The magnet body of a spring-applied holding brake has to pull a flat armature, 33.6 mm across, over a 0.12 mm gap against 63 N. With the pole face as datum, three springs, 2.75 mm across, press on the armature at 14.8 mm radius and give 21 N each at a length of 18.12 mm. The wound coil is a ring, 17.4 mm inside, 25 mm outside and 21 long, with two leads leaving forward at 0°. The body sits in a 34.2 mm bore. The motor's shaft, 8.4 mm, turns through it. Its back, 25 mm behind the pole face, must clamp the outer ring of a 19 mm ball bearing without touching the inner one. M2 screws at 14.8 mm radius, 90°, 210° and 330°, hold the friction plate in front and the housing behind. It runs at up to 120 °C. Build rate: 20,000 a year.

A pot with a deep ring-shaped window would turn a third of a bar into chips, so I press it from soft-magnetic iron powder and sinter it. The coil runs on direct current, so solid iron is acceptable.

The body is 34 mm across with a 9.2 mm bore. The centre pole is 17.2 mm and the window 25.2 mm wide and 21.5 deep. That leaves a back 3.5 mm thick, whose section round the pole, π x 17.2 x 3.5 = 189 mm², exceeds the pole's 166 mm².

The outer wall is 4.4 mm and takes three spring pockets, 2.9 mm wide and 18 deep, with the M2 threads between them. The pockets leave 0.75 mm each side. They are drilled, since their depth sets the spring force. A 3 mm slot lets the leads out.

The back is recessed by 0.4 mm inside 16.5 mm, so only the bearing's outer ring is clamped. Pole face and back are ground.

CAD program (build123d, mm):

```python
"""Brake yoke."""

import math
from build123d import *

LEAD_IN = 0.3
M2 = 2
REAR_SHOULDER_D = 16.5
YOKE_D, YOKE_L, YOKE_BORE, YOKE_RELIEF = 34, 25, 9.2, 0.4  # the relief clears the bearing's inner ring
POLE_D, WINDOW_D, WINDOW_DEEP = 17.2, 25.2, 21.5
BRAKE_CIRCLE_R = (YOKE_D + WINDOW_D) / 4
BRAKE_SCREW_ANGLES = (90, 210, 330)
SPRING_ANGLES = (30, 150, 270)
POCKET_D, POCKET_DEEP = 2.9, 18
YOKE_TAP_DEEP = 5
PUNCH_LAND = 0.2  # a sintered chamfer ends in a flat
LEAD_NOTCH_W = 3
DOWN = (Align.CENTER, Align.CENTER, Align.MAX)


def polar(radius, degrees):
    return radius * math.cos(math.radians(degrees)), radius * math.sin(math.radians(degrees))


def ring_of(radius, angles, z=0):
    return [(*polar(radius, a), z) for a in angles]


def outline(corners, plane=Plane.XY):
    """A face through corners (x, y), each rounded if it has a third number."""
    with BuildSketch(plane) as sketch:
        Polygon(*[c[:2] for c in corners], align=None)
        for x, y, radius in (c for c in corners if len(c) == 3):
            fillet(sketch.vertices().sort_by_distance((x, y, 0))[0], radius)
    return sketch.sketch


def section(corners):
    """Half a section (radius, z), to be revolved about z."""
    return outline(corners, Plane.XZ)


def yoke_blank(length=YOKE_L, window=WINDOW_DEEP, relief=YOKE_RELIEF):
    """The yoke before drilling, by default at its ground size, without grinding stock: pole face on z = 0, coil window and lead slot below it."""
    rim, clamp = YOKE_D / 2, REAR_SHOULDER_D / 2
    with BuildPart() as yoke:
        revolve(section([(YOKE_BORE / 2, relief - length), (clamp - relief, relief - length), (clamp, -length), (rim - PUNCH_LAND - 2 * LEAD_IN, -length),
                         (rim - PUNCH_LAND, 2 * LEAD_IN - length), (rim, 2 * LEAD_IN - length), (rim, 0), (YOKE_BORE / 2, 0)]), Axis.Z)
        with BuildSketch():
            Circle(WINDOW_D / 2)
            Rectangle(YOKE_D, LEAD_NOTCH_W, align=(Align.MIN, Align.CENTER))
            Circle(POLE_D / 2, mode=Mode.SUBTRACT)
        extrude(amount=-window, mode=Mode.SUBTRACT)
    return yoke.part


with BuildPart() as yoke:
    add(yoke_blank())
    with Locations(*ring_of(BRAKE_CIRCLE_R, SPRING_ANGLES)):
        Cylinder(POCKET_D / 2, POCKET_DEEP, align=DOWN, mode=Mode.SUBTRACT)
    with Locations(*ring_of(BRAKE_CIRCLE_R, BRAKE_SCREW_ANGLES), *ring_of(BRAKE_CIRCLE_R, BRAKE_SCREW_ANGLES, YOKE_TAP_DEEP - YOKE_L)):
        Cylinder(M2 / 2, YOKE_TAP_DEEP, align=DOWN, mode=Mode.SUBTRACT)

result = yoke.part
```
